Behind the drawer of a bedside cabinet, a rail ties the two rear posts together at the very top. It supports the top board's rear and holds the upper edge of the back. Sizes are from the centre of the post mortises, midway between the posts.

- Posts: 366 mm apart, each with an upright, round-ended mortise 20 x 8 and 26 deep.
- Top board: its underside lies 18 above the centre.
- Back: 6 thick, its inner face 9 behind the centre. It is held by 3.5 x 20 countersunk screws at mortise height, in the middle and 140 to each side.
- Other parts: another rail begins 65 below the centre, and the drawer's kickers end 10 in front of it.
- Load: 500 N down on the middle, when someone leans on the top's rear edge.
- Quantity: 200 a year.

With 500 N in the middle of 366 mm, this is a small beam, so height matters more than thickness. It is straight-grained acacia, 18 mm thick and 36 high: 45,750 / 3,888 = 11.8 MPa, low for hardwood. It fills the room up to the top board and ends 47 mm above the next rail.

The tenons are 19.8 x 7.8 and 25 long, rounded to fill the mortises, with 1 mm left at the bottom for glue. A 1 mm chamfer starts them.

Three 2.5 mm pilot holes for the back's screws are drilled in a jig. They lie at half height, where bending stresses the wood least. Each is 15 deep: the screws reach 14 into the rail, and 3 mm of wood stays closed in front.

The part in CadQuery (millimetres):

```python
"""Rear rail."""

import cadquery as cq

WIDTH = 450
POST = 42
RAIL_H = 36
RAIL_T = 18
FIT = 0.2
MORTISE_W = 8
MORTISE_L = 20
TENON_L = 25
TENON_LEAD = 1
PILOT_D = 2.5
PILOT_L = 15
BACK_SCREWS = (-140, 0, 140)
IN_X = WIDTH / 2 - POST


def tenons(between, length=TENON_L):
    """A rounded tenon beyond each shoulder, with a chamfer at its tip."""
    return (
        cq.Workplane("ZY")
        .workplane(offset=-(between / 2 + length))
        .slot2D(MORTISE_L - FIT, MORTISE_W - FIT)
        .extrude(between + 2 * length)
        .faces("<X or >X")
        .edges()
        .chamfer(TENON_LEAD)
    )


rail = cq.Workplane("XY").box(2 * IN_X, RAIL_T, RAIL_H).union(tenons(2 * IN_X))

result = (
    rail.copyWorkplane(cq.Workplane("XZ", origin=(0, -RAIL_T / 2, 0)))
    .pushPoints([(x, 0) for x in BACK_SCREWS])
    .hole(PILOT_D, PILOT_L)
)
```
